The upper edge of a robot's ABS chest shell has to be screwed down to a level metal plate beneath it, once on each side; 400 pieces a year. Take the plate's top as zero height and the screw's axis as centre. The shell above is part of a cylinder of 127 mm inner radius. Its axis runs level from side to side, 80 mm below the plate's top and 45 mm behind the screw. From below, a 4.2 x 19 tapping screw comes through a 1.5 mm washer and the 6 mm plate, in a 7.5 mm hole that lets it float. A collar's flange ends 11 mm inboard of the screw. A hand may push the chest with 30 N. The joint to the shell must not show outside.

Nothing may show on the painted face, so the block is bonded inside the shell and screwed from below. Printed in ABS, the same plastic as the shell, it can be joined with solvent.

Its top follows the shell at 126.9 mm radius, which leaves 0.1 mm for the bond. The block is 18 mm wide, so it passes the collar's flange by 2 mm. The screw can float (7.5 - 4.2) / 2 = 1.65 mm each way, and the flange would stop a 20 mm block 0.65 mm short of that. From front to back the block measures 34 mm, and its height grows from 28 to 42.5 mm under the curve. The bonded area is about 18 x 37 = 666 mm², and 30 N on it is only 0.045 MPa.

The flat base stands on the plate. A 3.3 mm pilot hole, 18 mm deep, takes the 11.5 mm of screw that comes through washer and plate, and ends well below the shell.

The part in CadQuery (millimetres):

```python
"""Chest block. Bonded under the curved shell. The origin lies on the plate's top, straight above the shell's axis and so 45 mm behind the screw; the front is toward -y."""

import cadquery as cq

BOND = 0.1  # glue line
PILOT = {2.9: 2.3, 4.2: 3.3}  # pilot holes for tapping screws
TORSO_R = 130
TORSO_Z = 1168
FRONT_WALL = 3
STRIP_T = 6
NECK_PLATE_Z = 1242
CHEST_BLOCK_AT = (144, -45)  # the screw, from the robot's middle and from the shell's axis
COLLAR_Z = NECK_PLATE_Z + STRIP_T

shell_bore = (
    cq.Workplane("YZ", origin=(0, 0, TORSO_Z - COLLAR_Z))
    .circle(TORSO_R - FRONT_WALL - BOND)
    .extrude(20, both=True)
)
pilot = (
    cq.Workplane("XY", origin=(0, CHEST_BLOCK_AT[1], 0))
    .circle(PILOT[4.2] / 2)
    .extrude(18)
)

result = (
    cq.Workplane("XY", origin=(0, CHEST_BLOCK_AT[1] - 5, 0))
    .box(18, 34, 60, centered=(True, True, False))  # passes the collar's flange by 2, more than the screw floats
    .intersect(shell_bore)
    .cut(pilot)
)
```
